Four hundred times a year, a small robot needs the link between its shoulder and its elbow, 125 mm apart, with the harness running out of sight from one axis to the other through 30 mm bushes that snap behind 5 mm walls. Heights are from the shoulder hub's top face, 110 mm across, which has a 46 mm spigot and takes twelve M4 screws on a 57 mm circle; the elbow reducer's output, 62 mm across with eight M4 threads on a 46 mm circle, faces down at 44 mm, and a V-ring with a 90 mm seat, 9 mm high as fitted, seals against the outer arm at 53 mm. The link carries 98 N m at the shoulder, 56 N m at the elbow and 45 N m of tilt, plus a 25 mm wide stop block below, 66.5 mm from the shoulder, and an M8 stop bolt on top, 68 mm from the elbow, where the outer arm's lugs sweep past at 44 mm. A 4 mm dowel on each screw circle, midway between two screws, clocks the joint. The link also holds a harness clip on an M5 thread 57 mm from the shoulder, an earth tag on an M4 thread, and two lids, each on three M3 screws.

A closed, hollow link is stiff against tilt and hides the harness, so it is a cored sand casting in A356. At 400 a year a pattern costs far less than a die.

The box is 126 mm wide and 42 high, which passes 2 mm under the lugs, with walls of about 6 mm. The core needs openings, and the screws need keys, so one set of mouths serves both: 76 mm across above the shoulder screws and 62 mm wide below the elbow screws. Their heads span 64 and 53 mm.

Solid pads, 8 mm thick at the shoulder and 10 at the elbow, sit under the heads. The V-ring stands in a groove cut 5 mm into the elbow boss, so only a 4 mm gap shows between the arms. The stop block sits in a milled slot 2 mm deep, whose sides take the blow instead of its screw.

The part in FreeCAD (millimetres):

```python
"""Inner arm. The shoulder's axis is z, and heights are from the floor under the robot: the hub's top face, from which the brief measures, lies at z = 316."""

import math
import FreeCAD as App
import Part
from FreeCAD import Vector

INNER_LENGTH = 125
PITCH = {2.5: 0.45, 3: 0.5, 4: 0.7, 5: 0.8, 6: 1, 8: 1.25, 10: 1, 12: 1.5}  # M10 and M12 are fine threads
CLEAR = {2.5: 2.9, 3: 3.4, 4: 4.5, 5: 5.5, 6: 6.6, 8: 9}
LEAD_IN = 0.5
PLAY = 0.03  # of a pilot in its H7 bore
DOWEL_D, DOWEL_TIGHT = 4, 0.01  # a dowel's hole is reamed so much under size where it is pressed in
DRILL_POINT = 118
ABOVE = Vector(0, 0, 1)
BELOW = Vector(0, 0, -1)
STOP_RADIUS, STOP_THREAD = 68, 8
INNER_R, INNER_STEP_R, INNER_WALL = 63, 57, 6
INNER_BOTTOM, INNER_BAND, INNER_PARTING, INNER_TOP = 316, (321, 354), 337, 358
ELBOW_BOSS_R, ELBOW_BOSS_TOP = 54, 365
SKIRT_BOTTOM = 369


def ring_of(diameter, count, start=0, at=(0, 0)):
    """Points on a bolt circle."""
    turns = [math.radians(start + 360 * k / count) for k in range(count)]
    return [(at[0] + diameter / 2 * math.cos(t), at[1] + diameter / 2 * math.sin(t)) for t in turns]


def polar(radius, angle, at=(0, 0)):
    return ring_of(2 * radius, 1, angle, at)[0]


def level(points, z):
    return [Vector(x, y, z) for x, y in points]


def drilled(at, along, d, depth):
    return [Part.makeCylinder(d / 2, depth, point, along) for point in at]


def tapped(at, along, thread, length, through=False):
    if through:
        return drilled(at, along, thread, length)
    depth = length + 3 * PITCH[thread]
    r = round(thread - PITCH[thread] + 0.01, 1) / 2
    tip = r / math.tan(math.radians(DRILL_POINT / 2))
    corners = [(0, 0), (thread / 2, 0), (thread / 2, length), (r, length), (r, depth), (0, depth + tip), (0, 0)]
    half = Part.Face(Part.makePolygon([Vector(x, 0, z) for x, z in corners]))
    tools = []
    for point in at:
        tool = half.revolve(Vector(0, 0, 0), Vector(0, 0, 1), 360)
        tool.Placement = App.Placement(point, App.Rotation(Vector(0, 0, 1), along))
        tools.append(tool)
    return tools


def dowelled(at, along, depth):
    return drilled(at, along, DOWEL_D - DOWEL_TIGHT, depth)


def rod(diameter, low, high, at=(0, 0)):
    """Upright cylinder between two heights."""
    return Part.makeCylinder(diameter / 2, high - low, Vector(at[0], at[1], low))


def slot(start, end, radius, z):
    """Outline of a slot along x, from centre to centre."""
    a, b = Vector(start, -radius, z), Vector(end, -radius, z)
    c, d = Vector(end, radius, z), Vector(start, radius, z)
    return Part.Wire([
        Part.LineSegment(a, b).toShape(),
        Part.Arc(b, Vector(end + radius, 0, z), c).toShape(),
        Part.LineSegment(c, d).toShape(),
        Part.Arc(d, Vector(start - radius, 0, z), a).toShape(),
    ])


def both_sides(points):
    return [(x, side * y) for x, y in points for side in (1, -1)]


def turned_over(points):
    return [(x, -y) for x, y in points]


SHOULDER_FACE_CIRCLE, SHOULDER_FACE_SCREWS = 57, 12
ELBOW_BODY, ELBOW_FACE_Z, ELBOW_FACE_D = 74, 19, 62
ELBOW_FACE_CIRCLE, ELBOW_FACE_SCREWS, ELBOW_FACE_RING = 46, 8, 54
ELBOW_SEAT = 379
CORD, RING_GROOVE = 1.5, (2.1, 1.15)  # O-ring cord; width and depth of its groove
BUSH_D = 30
BUSH_SEAT = 5
BUSH_RELIEF = 33
HUB_SPIGOT = (46, 3)
FACE_PILOT = 3.5
BLOCK_X = 66.5
BLOCK = (17, 25, 20)
BLOCK_SEAT = (10, 2)
SHOULDER_PAD, ELBOW_PAD = (70, 324), (58, 350)  # diameter, height of the faces under the screws
SHOULDER_MOUTH, SHOULDER_LID, LID_T, SHOULDER_LID_SCREWS = 76, 94, 3, ring_of(85, 3, 60)
ELBOW_MOUTH, ELBOW_MOUTH_X = 62, 84
ELBOW_LID_X = (76, 93)
ELBOW_LID_SCREWS = [(INNER_LENGTH + 46, 0), *both_sides([(100, 42)])]
INNER_EARTH, INNER_EARTH_PAD, FLOOR_BOSS_TOP = (95, -16), 12, 328
SEAL_FITTED = 9
SEAL_SPIGOT, SEAL_GROOVE, SEAL_Z = (90, 3.5), 103, SKIRT_BOTTOM - SEAL_FITTED  # it stands in a groove of the boss, so that only its lip shows


def inner_skin():
    low, high = INNER_BAND
    levels = [(INNER_BOTTOM, INNER_STEP_R - 1), (low, INNER_STEP_R + 2), (low + 0.5, INNER_R - 1.5), (low + 2, INNER_R - 0.4), (INNER_PARTING, INNER_R),
              (high - 1.5, INNER_R - 0.4), (high, INNER_R - 1.5), (high + 0.5, INNER_STEP_R + 2), (INNER_TOP, INNER_STEP_R)]
    skin = Part.makeLoft([slot(0, INNER_LENGTH, r, z) for z, r in levels], True, True)
    boss = Part.makeCone(ELBOW_BOSS_R + 0.3, ELBOW_BOSS_R, ELBOW_BOSS_TOP - INNER_TOP, Vector(INNER_LENGTH, 0, INNER_TOP))
    return skin.fuse(boss)


ELBOW_FACE = ELBOW_SEAT - ELBOW_FACE_Z
ELBOW_AXIS = (INNER_LENGTH, 0)
ELBOW_STOP_AT, STOP_SPOT = (INNER_LENGTH - STOP_RADIUS, 0), (14, 0.5)
INNER_FLOOR, INNER_CEILING, LID_FACE = INNER_BOTTOM + INNER_WALL, INNER_TOP - INNER_WALL, INNER_BAND[0]
BLOCK_TOP, BLOCK_SLOT = INNER_BOTTOM + BLOCK_SEAT[1], (BLOCK[0] + BLOCK_SEAT[0], BLOCK[1] + 0.05)
INNER_CLIP_AT = ELBOW_STOP_AT  # the key reaches its screw through the stop bolt's hole
SHOULDER_DOWEL_AT = polar(SHOULDER_FACE_CIRCLE / 2, 180 / SHOULDER_FACE_SCREWS)
ELBOW_DOWEL_AT = polar(ELBOW_FACE_CIRCLE / 2, -180 / ELBOW_FACE_SCREWS, ELBOW_AXIS)
INNER_HOLES = {
    "shoulder screws": drilled(level(ring_of(SHOULDER_FACE_CIRCLE, SHOULDER_FACE_SCREWS), INNER_BOTTOM), ABOVE, CLEAR[4], SHOULDER_PAD[1] - INNER_BOTTOM),
    "shoulder dowel": dowelled(level([SHOULDER_DOWEL_AT], INNER_BOTTOM), ABOVE, SHOULDER_PAD[1] - INNER_BOTTOM),
    "stop block": tapped(level([(BLOCK_X, 0)], BLOCK_TOP), ABOVE, STOP_THREAD, FLOOR_BOSS_TOP - BLOCK_TOP, True),
    "harness clip": tapped(level([INNER_CLIP_AT], BLOCK_TOP), ABOVE, 5, FLOOR_BOSS_TOP - BLOCK_TOP, True),
    "elbow lid": tapped(level(ELBOW_LID_SCREWS, LID_FACE), ABOVE, 3, 8, True),
    "earth": tapped(level([INNER_EARTH], ELBOW_PAD[1]), ABOVE, 4, 7.5),
    "elbow screws": drilled(level(ring_of(ELBOW_FACE_CIRCLE, ELBOW_FACE_SCREWS, 0, ELBOW_AXIS), ELBOW_FACE), BELOW, CLEAR[4], ELBOW_FACE - ELBOW_PAD[1]),
    "elbow dowel": dowelled(level([ELBOW_DOWEL_AT], ELBOW_FACE), BELOW, ELBOW_FACE - ELBOW_PAD[1]),
    "shoulder lid": tapped(level(SHOULDER_LID_SCREWS, INNER_TOP - LID_T), BELOW, 3, 6, True),
    "stop bolt": tapped(level([ELBOW_STOP_AT], INNER_TOP - STOP_SPOT[1]), BELOW, STOP_THREAD, 9.5, True),
}


def lid_side(top, gap=0):
    """All that lies on the elbow's side of the lid's arched edge, from the arm's bottom up to a height."""
    middle, side = (x + gap for x in ELBOW_LID_X)
    wide = INNER_STEP_R + 10
    reach = middle + (side - middle) * (wide / INNER_STEP_R) ** 2
    a, m, b, c, d = level([(reach, wide), (middle, 0), (reach, -wide), (2 * INNER_LENGTH, -wide), (2 * INNER_LENGTH, wide)], INNER_BOTTOM)
    edges = [Part.Arc(a, m, b).toShape()]
    edges += [Part.LineSegment(p, q).toShape() for p, q in ((b, c), (c, d), (d, a))]
    return Part.Face(Part.Wire(edges)).extrude(Vector(0, 0, top - INNER_BOTTOM))


def inner_room():
    """What the core leaves free"""
    room = Part.Face(slot(0, INNER_LENGTH, INNER_R - INNER_WALL, INNER_FLOOR)).extrude(Vector(0, 0, INNER_CEILING - INNER_FLOOR))
    room = room.makeFillet(4, [e for e in room.Edges if e.BoundBox.ZLength < 0.01])
    for tool in [
        lid_side(LID_FACE + 4, -6),
        rod(SHOULDER_PAD[0], INNER_BOTTOM, SHOULDER_PAD[1]),
        rod(ELBOW_PAD[0], ELBOW_PAD[1], INNER_TOP, ELBOW_AXIS),
        rod(INNER_EARTH_PAD, ELBOW_PAD[1], INNER_TOP, INNER_EARTH),
        rod(SHOULDER_LID + 8, INNER_CEILING - 2, INNER_TOP),
        rod(18, INNER_BOTTOM, FLOOR_BOSS_TOP, (BLOCK_X, 0)),
        rod(18, INNER_BOTTOM, FLOOR_BOSS_TOP, INNER_CLIP_AT),
        *[rod(10, INNER_BOTTOM, LID_FACE + 8, at) for at in ELBOW_LID_SCREWS],
        rod(17, INNER_TOP - 10, INNER_TOP, ELBOW_STOP_AT),
    ]:
        room = room.cut(tool)
    room = room.removeSplitter()
    room = room.fuse(rod(SHOULDER_MOUTH, INNER_PARTING, INNER_TOP))
    mouth = slot(ELBOW_MOUTH_X + ELBOW_MOUTH / 2, INNER_LENGTH, ELBOW_MOUTH / 2, INNER_BOTTOM)
    room = room.fuse(Part.Face(mouth).extrude(Vector(0, 0, INNER_PARTING - INNER_BOTTOM)))
    return room.removeSplitter()


arm = inner_skin()
arm = arm.fuse(rod(SEAL_SPIGOT[0], ELBOW_BOSS_TOP, ELBOW_BOSS_TOP + SEAL_SPIGOT[1], ELBOW_AXIS)).removeSplitter()
seal_groove = rod(SEAL_GROOVE, SEAL_Z, ELBOW_BOSS_TOP, ELBOW_AXIS).cut(rod(SEAL_SPIGOT[0], SEAL_Z, ELBOW_BOSS_TOP, ELBOW_AXIS))

pilot_r = (ELBOW_FACE_D + PLAY) / 2
lead_in = Part.makeCone(pilot_r, pilot_r + LEAD_IN, LEAD_IN, Vector(INNER_LENGTH, 0, ELBOW_FACE + FACE_PILOT - LEAD_IN))

# the slot's sides take the blow from the stop block
block_slot = Part.makeBox(*BLOCK_SLOT, BLOCK_SEAT[1], Vector(BLOCK_X - BLOCK_SLOT[0] / 2, -BLOCK_SLOT[1] / 2, INNER_BOTTOM))
block_slot = block_slot.makeFillet(BLOCK_SEAT[0] / 2, [e for e in block_slot.Edges if e.BoundBox.ZLength > 1])

# inner and outer diameter of the O-ring's groove against the output face
groove_in, groove_out = ELBOW_FACE_RING + CORD - RING_GROOVE[0], ELBOW_FACE_RING + CORD + RING_GROOVE[0]
ring_groove = rod(groove_out, ELBOW_FACE - RING_GROOVE[1], ELBOW_FACE, ELBOW_AXIS).cut(
    rod(groove_in, ELBOW_FACE - RING_GROOVE[1], ELBOW_FACE, ELBOW_AXIS))

for tool in [
    seal_groove,
    inner_room(),
    lid_side(LID_FACE),
    rod(HUB_SPIGOT[0], INNER_BOTTOM, INNER_BOTTOM + HUB_SPIGOT[1]),
    rod(SHOULDER_LID, INNER_TOP - LID_T, INNER_TOP),
    rod(ELBOW_BODY + 4, ELBOW_FACE + FACE_PILOT, ELBOW_SEAT, ELBOW_AXIS),
    rod(ELBOW_FACE_D + PLAY, ELBOW_FACE, ELBOW_SEAT, ELBOW_AXIS),
    lead_in,
    block_slot,
    rod(BUSH_D, INNER_BOTTOM, INNER_PARTING),
    rod(BUSH_D, INNER_PARTING, ELBOW_FACE, ELBOW_AXIS),
    rod(BUSH_RELIEF, ELBOW_PAD[1] + BUSH_SEAT, ELBOW_FACE, ELBOW_AXIS),
    rod(STOP_SPOT[0], INNER_TOP - STOP_SPOT[1], INNER_TOP, ELBOW_STOP_AT),
    ring_groove,
]:
    arm = arm.cut(tool)

for holes in INNER_HOLES.values():
    for hole in holes:
        arm = arm.cut(hole)

result = arm.removeSplitter()
Part.show(result)
```
